- Panel that closes the underside of an armrest lid's base; seen whenever the bin is open, so no screws should show.
- x runs forward from the hinge axis, depth from the panel's outer face.
- Case: opening 115.6 mm wide, with five windows a side, 9 mm wide, from x = 4.5 every 50 mm; their catching edge is at depth 15. It runs from x = -12.5 (-9.5 at the sides, as the rear wall is bowed) to the front wall, whose top is lowered to depth 2.5 and whose outer face is at x = 247.
- Hinge: 88 mm wide, reaches x = 9 at the face; its pin's ends reach 45.6 mm from centre. Latch lever: 51 mm wide, from x = 229.5 forward.
- Steel rails at ±43.5 mm, top at depth 14, front end at x = 241.2, with an 8 mm screw head at x = 237.3.
- Rubber bumpers with 3.2 mm stems at x = 240, ±43.5 mm, each pressed with up to 395 N.
- The latch pin's ends, 30 mm from centre at x = 236.5 and depth 8, must be kept in.
- Bin mouth: 91 mm wide, its rim 3 mm from the face. It should locate the lid sideways.
- Up to 90 °C; 120,000 a year.

With no screws allowed, the panel is a PC-ABS moulding with its own snap hooks, ten of them, 8 mm wide. A hook is about 13 mm long and 1.9 mm thick at its root. Bent 0.75 mm, it strains 1.5 × 1.9 × 0.75 / 13² = 1.3%, which PC-ABS takes for a moment. The barbs' backs slope 45°, so they pull up without play and let go when the panel is prised off.

The panel is 2.5 mm thick and should not carry the bumpers itself. Under each one a tube with a 1.3 mm wall stands on the rail, round the screw's head. About a quarter of its foot overhangs the rail's end; on the other 28.5 mm² its 395 N makes about 14 MPa. A short rib from each tube ends just outside the latch pin and traps it.

Two tapered lugs, 6 mm high, reach 3 mm into the bin with about 0.2 mm a side. They are cored from behind, so they leave no sink marks. Notches at both ends clear hinge and lever.

The part in CadQuery (millimetres):

```python
"""Base cover, outer face up at z = 62; the hinge axis is at x = -163.5, so the brief's x is the program's plus 163.5."""

from math import radians, tan
import cadquery as cq

WALL, RIB, DRAFT, RIB_DRAFT = 2.5, 1.3, 1, 0.6
FACE = 62  # the panel's outer face
UNDER = FACE - WALL
BOSS_D = 8.4
WELL_Y = 61
WELL_Z = 31
CASE_Y, CASE_REAR, CASE_BOW = WELL_Y - 0.7, -178.5, 3
CASE_Z = WELL_Z + 1
CASE_FLOOR, CASE_BOSS_D = CASE_Z + WALL, BOSS_D + 0.2
COVER_GAP, COVER_FRONT = 0.3, 85
COVER_Y = CASE_Y - WALL - COVER_GAP
HINGE_NOTCH_X, HINGE_NOTCH_Y, SLIT_Y = -148, 46.5, 53
LATCH_NOTCH_X, LATCH_NOTCH_Y = 65.5, 26.5
LUGS, LUG_L, LUG_W, LUG_H = [(40, y) for y in (-40, 40)], 16, 11.5, 6
RAIL_Y = 43.5  # each bumper stands over a rail
BUMPERS = [(76.5, y) for y in (-RAIL_Y, RAIL_Y)]
STEM_D = 3.2
SNAPS_X, SNAP_W, SNAP_T, SNAP_Z, SNAP_BARB = range(-159, 42, 50), 8, 1.6, 47, 1  # five hooks a side
TRAVEL = 75
RAIL_H = 13.5
RAIL_TOP = CASE_FLOOR + RAIL_H
SLIDER_X = -58
SLIDER_L = 105
RAIL_X, RAIL_SPAN = SLIDER_X + TRAVEL / 2, SLIDER_L + TRAVEL + CASE_BOSS_D
RAIL_SCREWS = [(RAIL_X + s * RAIL_SPAN / 2, y) for s in (-1, 1) for y in (-RAIL_Y, RAIL_Y)]  # the front two have their heads inside the tubes
HINGE_X = -163.5
WEB_L = 41.5
LATCH_X = 73
LATCH_Z = 54
LEVER_Y = 25.5
BAY_Y = LEVER_Y + 0.5
LATCH_HEAD_T = 1.5
LATCH_PIN_Y = BAY_Y + WALL + 0.1


def level(z, x=0, y=0):
    """A horizontal workplane at height z."""
    return cq.Workplane("XY", origin=(x, y, z))


def rib(x0, x1, y0, y1, z0, z1, thick=RIB):
    """A rib along x or y, from its root at z0 to its top at z1."""
    grow = thick + abs(z1 - z0) * tan(radians(RIB_DRAFT))
    return (
        level(z0, (x0 + x1) / 2, (y0 + y1) / 2)
        .rect(x1 - x0 + grow, y1 - y0 + grow)
        .extrude(z1 - z0, taper=RIB_DRAFT)
    )


def lugs(inset):
    plan = (
        cq.Sketch()
        .rect(LUG_L - 2 * inset, LUG_W - 2 * inset)
        .vertices()
        .fillet(3.5 - inset * 0.8)
    )
    root = level(UNDER).pushPoints(LUGS).placeSketch(plan).extrude(WALL)
    top = level(FACE).pushPoints(LUGS).placeSketch(plan).extrude(LUG_H - inset, taper=8)
    return root.union(top)


# a long rib, and a tube under the bumper, bear on the rail; a rib from the tube keeps the latch pin in
(x, y), bore = RAIL_SCREWS[-1], 10.4
half = (
    rib(HINGE_X + WEB_L + 4, x - bore, y - 8.2, y - 8.2, UNDER, RAIL_TOP)
    .union(level(UNDER, x, y).circle(bore / 2 + RIB).extrude(RAIL_TOP - UNDER, taper=RIB_DRAFT))
    .union(rib(LATCH_X, LATCH_X, LATCH_PIN_Y + LATCH_HEAD_T + 1, y, UNDER, LATCH_Z - 2))
    .cut(level(UNDER, x, y).circle(bore / 2).extrude(RAIL_TOP - UNDER, taper=-RIB_DRAFT))
)

# each barb's back slopes 45 degrees and bears on its window's edge: it needs no overtravel, and lets go when the cover is prised
arm, back = COVER_Y - 0.2, SNAP_Z + 0.45
hook = (
    cq.Workplane("YZ")
    .polyline([
        (arm - SNAP_T - 0.3, UNDER),
        (arm - SNAP_T + 0.2, SNAP_Z - 4),
        (arm - 0.3, SNAP_Z - 4),
        (arm + SNAP_BARB, back - SNAP_BARB - 0.5),
        (arm + SNAP_BARB, back - SNAP_BARB),
        (arm, back),
        (arm, UNDER),
    ])
    .close()
    .extrude(SNAP_W, both=True)
    .intersect(level(UNDER, 0, 35).rect(SNAP_W, 70).extrude(SNAP_Z - 5 - UNDER, taper=DRAFT))
)
for x in SNAPS_X:
    half = half.union(hook.translate((x, 0, 0)))

# the plate, with its notches for the hinge and the latch
rear = CASE_REAR + WALL + COVER_GAP
slit_x = CASE_REAR + CASE_BOW + WALL + 1
hinge_notch = (
    level(UNDER, CASE_REAR)
    .rect(2 * (HINGE_NOTCH_X - CASE_REAR), 2 * HINGE_NOTCH_Y)
    .extrude(WALL)
    .edges("|Z")
    .fillet(5)
)
slit = level(UNDER, CASE_REAR).rect(2 * (slit_x - CASE_REAR), 2 * SLIT_Y).extrude(WALL)
latch_notch = (
    level(UNDER, COVER_FRONT)
    .rect(2 * (COVER_FRONT - LATCH_NOTCH_X), 2 * LATCH_NOTCH_Y)
    .extrude(WALL)
    .edges("|Z")
    .fillet(2.5)
)
latch_corners = cq.selectors.BoxSelector(
    (COVER_FRONT - 1, -LATCH_NOTCH_Y - 1, UNDER), (COVER_FRONT + 1, LATCH_NOTCH_Y + 1, FACE)
)
hinge_corners = cq.selectors.BoxSelector(
    (slit_x - 1, -HINGE_NOTCH_Y - 1, UNDER), (slit_x + 1, HINGE_NOTCH_Y + 1, FACE)
)
cover = (
    level(UNDER)
    .moveTo(rear + CASE_BOW, -COVER_Y)
    .lineTo(COVER_FRONT, -COVER_Y)
    .lineTo(COVER_FRONT, COVER_Y)
    .lineTo(rear + CASE_BOW, COVER_Y)
    .threePointArc((rear, 0), (rear + CASE_BOW, -COVER_Y))
    .close()
    .extrude(WALL)
    .edges("|Z").edges("<X").fillet(4.5 - WALL - COVER_GAP)
    .edges("|Z").edges(">X").fillet(1.5)
    .cut(hinge_notch)
    .cut(slit)
    .cut(latch_notch)
    .edges("|Z").edges(latch_corners).fillet(3.5)
    .edges("|Z").edges(hinge_corners).fillet(2)
    .cut(level(UNDER).pushPoints(BUMPERS).circle(STEM_D / 2).extrude(WALL))
)

cover = cover.union(lugs(0)).faces(">Z").edges().fillet(1.2)
cover = cover.union(half).union(half.mirror("XZ"))
for x in [HINGE_X + WEB_L + 4] + [x + 16 for x in SNAPS_X[1:]]:
    cover = cover.union(rib(x, x, 2 - COVER_Y, COVER_Y - 2, UNDER, UNDER - 4))
cover = cover.cut(lugs(2))

result = cover
```
